Between a robot joint's metal rim and its plastic lid there is a gap to close against water and wiping. The rim is a flat ring, Ø88 inside and Ø96 outside. The lid is a disc of Ø76, 2 mm thick; four screws pull it down on fixed pillars until its underside is 7 mm above the rim. The part also shields the lid's edge from knocks, and it must come off and go on again at service. Yearly need: 450.

The lid stops on its pillars, so the seal itself has to take up every error in height. I make it a soft ring, pressed in nitrile rubber.

From foot to lid seat it is 7.9 mm high when free and 7 mm when fitted. This 0.9 mm squeeze seals both faces without glue. The foot is 4 mm wide, from Ø86 to Ø94, and stays 1 mm inside the rim's outer edge.

From there the ring slopes inwards to the lid. The lid lies on a 1.8 mm shelf, and a lip stands round its edge, 1 mm thick at the top and 2.8 mm at the shelf; it ends 0.3 mm under the lid's top, where it takes side knocks. The shelf opens upwards and the inner slope downwards, so a plain two-part mould releases the ring.

CAD program (OpenSCAD, mm):

```openscad
// Large bezel.

$fn = 192;

WALL = 4;  // castings
LID_T = 2;
BEZEL_SQUEEZE = 0.9;  // between rim and lid

od = 96;
lid_h = 9;
room = od - 2 * WALL;
lid_r = od / 2 - lid_h - 1;
seat = lid_h - LID_T;

// The rubber ring between rim and lid, with its foot drawn free: it seals the joint and takes knocks.
module bezel() {
    rotate_extrude()
        polygon([
            [room / 2 - 1, -BEZEL_SQUEEZE],
            [od / 2 - 1, -BEZEL_SQUEEZE],
            [od / 2 - 1, 1],
            [lid_r + 1, lid_h - 0.3],
            [lid_r, lid_h - 0.3],
            [lid_r, seat],
            [lid_r - 1.8, seat],
            [lid_r - 1.8, seat - 1.5]
        ]);
}

bezel();
```
